A flat strain-wave reducer in a robot's wrist is driven by an 8 mm shaft with a belt pulley on its outer end. The piece wanted here closes the reducer's grease room and supports that shaft.

Distances run outward from the reducer's outer face:
- Reducer case and its bore in the arm: 80 mm. Twelve M3 screws on a 74 mm circle, the first at 15°, pass through this piece and the reducer into the arm.
- Shaft bearing 8 x 16 x 5, from 1 to 6 mm, stopped on its outer side.
- Shaft seal 8 x 16 x 4, outside the bearing.
- Pulley and belt turn from 12 mm outward.
- Belt pull at peak: about 100 N, which puts 160 N on this bearing.
- Shaft speed 5,500 rpm.
- Grease must go in and out without dismantling.

Make 1,200 a year.

The bearing load is light, so what counts is that seat, seal and spigot run true to each other. I turn the piece from 6061.

A 4 mm flange of 79.96 mm centres in the arm's bore and takes the twelve screws. A 52 mm nose rises 7 mm more, to 11 mm in all, which leaves 1 mm to the pulley. Its diameter leaves the screw heads free.

Bearing and seal are both 16 mm across, so one size of bore serves from each end: 6 mm deep for the bearing and 4 mm for the seal. Between them stays a 1 mm lip with a 13 mm hole. It stops the bearing's outer ring and clears the inner one.

Two M6 threads go right through the nose, opposite each other on a 38 mm circle. One takes grease and the other vents. There the metal is 11 mm thick, so headless plugs sink fully.

CAD program (CadQuery, mm):

```python
"""Bend housing."""

import cadquery as cq

PLAY = 0.04
CLEAR = {3: 3.4, 4: 4.5, 5: 5.5, 6: 6.6, 8: 9, 10: 11, 16: 18}
BEND_SEAL = (8, 16, 4)
B688 = (8, 16, 5)
BEND_UNIT_D = 80
BEND_UNIT_SCREWS = (74 / 2, 15, 360, 12)  # radius, start, angle, count
BEND_GREASE = (38 / 2, 90, 360, 2)
lead = 0.3

# flange and boss
body = (
    cq.Workplane("XY")
    .circle((BEND_UNIT_D - PLAY) / 2)
    .extrude(4)
    .edges("%CIRCLE")
    .chamfer(lead)
    .faces(">Z")
    .workplane()
    .circle(52 / 2)
    .extrude(7)
)

# seal seat from above, bearing seat from below, and the lip between them
body = (
    body.faces(">Z")
    .workplane()
    .cboreHole(13, BEND_SEAL[1], BEND_SEAL[2])
    .faces("<Z")
    .workplane()
    .hole(B688[1], 6)
)
body = body.edges(cq.selectors.RadiusNthSelector(0)).chamfer(lead)
body = body.faces(">Z").edges().chamfer(lead)
body = body.faces("<Z").edges(cq.selectors.RadiusNthSelector(0)).chamfer(lead)

# screw holes and grease holes
result = (
    body.faces(">Z")
    .workplane()
    .polarArray(*BEND_UNIT_SCREWS)
    .hole(CLEAR[3])
    .faces(">Z")
    .workplane()
    .polarArray(*BEND_GREASE)
    .hole(6)
)
```
